This cap closes the front of a camera housing and holds its window. Datum is the end face of the housing tube, forward positive.

The tube is 120 mm outside. Its mouth is 114.4 mm in bore for the first 3 mm, then threaded M114 × 1.5 down to 14 mm. A 112 × 1.5 O-ring is to seal it. The window is tempered glass, 78 mm in diameter and 6 mm thick, glued in. A wiper blade sweeps across it in one plane, 12 mm forward. The lens barrel, 54 mm in diameter, ends 1 mm forward of the datum and must see freely through at least 65 mm. Spray and foam hit it from the front, and the camera has to be reachable for service. Sixty a year.

The blade decides the face: glass and rim must lie in one plane, so the window sits in a pocket 78.4 mm wide and 6 mm deep, flush with the front. Spray pushes it against a 4 mm ledge, not out of its glue. The ledge is open to 70 mm and starts 2 mm forward, 1 mm clear of the lens.

Behind the rim, a 112 mm neck, 2.5 mm wide, takes the O-ring. In the 114.4 mm mouth the gap is 1.2 mm, which squeezes the 1.5 mm cord by 20 %. The M114 × 1.5 thread follows, and the skirt ends at −12 mm, inside the tube's thread. The cap unscrews with its window in place. The skirt is bored to 102 mm.

Every surface is round about one axis, so it is turned from hollow bar. It is 304, polished, like the tube it screws into. Dry, 304 galls on 304 and the cap could seize, so its thread gets anti-seize paste each time it is screwed in.

The part in CadQuery (millimetres):

```python
"""Camera front cap."""

import cadquery as cq

CAP_T = 12
HOUSING_WALL = 4

d, window = 120, 78  # diameter, window
thread = d - 2 * HOUSING_WALL + 2
start = -12
edge = 1

# radii
outer = d / 2
spigot = thread / 2
relief = (thread - 2) / 2
bore = (thread - 12) / 2
opening = (window - 8) / 2
seat = (window + 0.4) / 2

# Half section of a turned piece. Corners that face an end are chamfered.
profile = [
    (spigot - edge, start),
    (spigot, start + edge),
    (spigot, -2.5),
    (relief, -2.5),
    (relief, 0),
    (outer - edge, 0),
    (outer, edge),
    (outer, CAP_T - edge),
    (outer - edge, CAP_T),
    (seat + edge, CAP_T),
    (seat, CAP_T - edge),
    (seat, CAP_T - 6),
    (opening + edge, CAP_T - 6),
    (opening, CAP_T - 6 - edge),
    (opening, 2 + edge),
    (opening + edge, 2),
    (bore, 2),
    (bore, start + edge),
    (bore + edge, start),
]

result = cq.Workplane("XZ").polyline(profile).close().revolve(360, (0, 0, 0), (0, 1, 0))
```
